- Closes the open channel in an oval handle that a small child holds, so that the hand meets a smooth face.
- Datum: centre of the oval, on the handle's face. The handle is 154 × 106 mm outside with a band 19 mm wide. In the band runs a channel 14 mm wide and 8.5 mm deep.
- The channel's floor is a 2.5 mm web, its far side 11 mm below the face. Four windows pierce it, 18.8 mm along the band by 3.5 mm. Their outer edges lie 46.5 mm from the centre on the short axis and 70.5 mm on the long one.
- An identical cover on the opposite face uses the same windows.
- Must stay on under a child's fingers; wiped with household cleaner.
- Four per product, 400,000 a year; one pattern for all places.

With the same windows serving both faces, the hooks of two covers have to pass each other. I set each hook 5 mm off the window's centre. Turned over, the second cover's hooks land on the other side, 2 mm away, and one mould does for all four places.

PP suits a snap hook and is injection moulded, with small slides for the barbs. Each hook is 8 mm wide and 1.5 mm thick, and its barb catches 0.5 mm behind the web. Over the 11 mm down to the catch that bends it by 1.5 × 1.5 × 0.5 / 11² = 0.9 per cent, which PP takes easily.

The ring is 152 × 104 mm, 1 mm inside the handle's edge all round, so no lip sticks out to pick at. It is 2.5 mm thick with its upper edges rounded to 1.8 mm. A short tab beside each hook reaches to 0.2 mm from the channel's wall and keeps the ring from shifting.

CAD program (FreeCAD, mm):

```python
"""Loop cover."""

import math
import FreeCAD as App
import Part
from FreeCAD import Vector

WALL = 2.5
PIN_DRAFT = 0.5  # on the sides of the hooks and tabs
PLAY = 0.2  # between moulded faces that locate each other
HAND_T = 19.5
LOOP_L, LOOP_H, LOOP_BAND = 154, 106, 19
COVER_T, COVER_LEDGE = 2.5, 1
HOOK_W = 8
HOOK_T = 1.5
HOOK_BARB = 0.6
HOOK_SHIFT, HOOK_CATCH = 5, (HAND_T + WALL) / 2 + PLAY  # the hooks of two covers pass each other in one window
HOOK_INSET, TAB_T, TAB_H = 4, 2, 4  # from the channel's wall, on which a tab beside each hook bears


def slope(degrees):
    return math.tan(math.radians(degrees))


def polygon_face(points):
    return Part.Face(Part.makePolygon(points + points[:1]))


def slot_face(length, width):
    r = width / 2
    x = length / 2 - r
    edges = [
        Part.Arc(Vector(x, -r, 0), Vector(x + r, 0, 0), Vector(x, r, 0)).toShape(),
        Part.LineSegment(Vector(x, r, 0), Vector(-x, r, 0)).toShape(),
        Part.Arc(Vector(-x, r, 0), Vector(-x - r, 0, 0), Vector(-x, -r, 0)).toShape(),
        Part.LineSegment(Vector(-x, -r, 0), Vector(x, -r, 0)).toShape(),
    ]
    return Part.Face(Part.Wire(edges))


def loop_band(margin, height):
    """The oval band of the handle about its centre, less a margin on both edges."""
    inset = LOOP_BAND - margin
    outer = slot_face(LOOP_L - 2 * margin, LOOP_H - 2 * margin).extrude(Vector(0, 0, height))
    inner = slot_face(LOOP_L - 2 * inset, LOOP_H - 2 * inset).extrude(Vector(0, 0, height))
    return outer.cut(inner).Solids[0]


# angle about the centre, distance from it
LOOP_CATCHES = [
    (90 * k, size / 2 - WALL - HOOK_INSET)
    for k, size in enumerate((LOOP_H, LOOP_L) * 2)
]


def snap_hook():
    """Hangs from z = 0 beside a catching edge on y = 0, with its barb toward +y."""
    tip, face_y = -HOOK_CATCH - 3, -0.1
    profile = polygon_face([
        Vector(-HOOK_W, y, z)
        for y, z in [
            (face_y, 0),
            (face_y - HOOK_T, 0),
            (face_y - HOOK_T + 0.3, tip),
            (face_y - 0.4, tip),
            (face_y + HOOK_BARB, -HOOK_CATCH - 0.6),
            (face_y + HOOK_BARB, -HOOK_CATCH),
            (face_y, -HOOK_CATCH),
        ]
    ]).extrude(Vector(2 * HOOK_W, 0, 0))
    root_x = HOOK_W / 2
    tip_x = root_x + tip * slope(PIN_DRAFT)
    y = -2 * HOOK_T
    sides = polygon_face([
        Vector(-tip_x, y, tip),
        Vector(tip_x, y, tip),
        Vector(root_x, y, 0),
        Vector(-root_x, y, 0),
    ]).extrude(Vector(0, 4 * HOOK_T, 0))
    return profile.common(sides).Solids[0]


tab_tip = TAB_T / 2
tab_root = tab_tip + TAB_H * slope(PIN_DRAFT)
tab = polygon_face([
    Vector(x - TAB_T, HOOK_INSET - PLAY, z)
    for x, z in [(-tab_tip, -TAB_H), (tab_tip, -TAB_H), (tab_root, 0), (-tab_root, 0)]
]).extrude(Vector(0, -(HOOK_INSET - PLAY + HOOK_T), 0))
hook = snap_hook().translated(Vector(HOOK_SHIFT, 0, 0))

cover = loop_band(COVER_LEDGE, COVER_T)
top_edges = [e for e in cover.Edges if e.BoundBox.ZMin > COVER_T - 0.01]
cover = cover.makeFillet(COVER_T - 0.7, top_edges)

catches = []
for angle, distance in LOOP_CATCHES:
    for shape in (hook, tab):
        moved = shape.translated(Vector(0, distance, 0))
        catches.append(moved.rotated(Vector(0, 0, 0), Vector(0, 0, 1), angle))

result = cover.multiFuse(catches).removeSplitter()
Part.show(result)
```
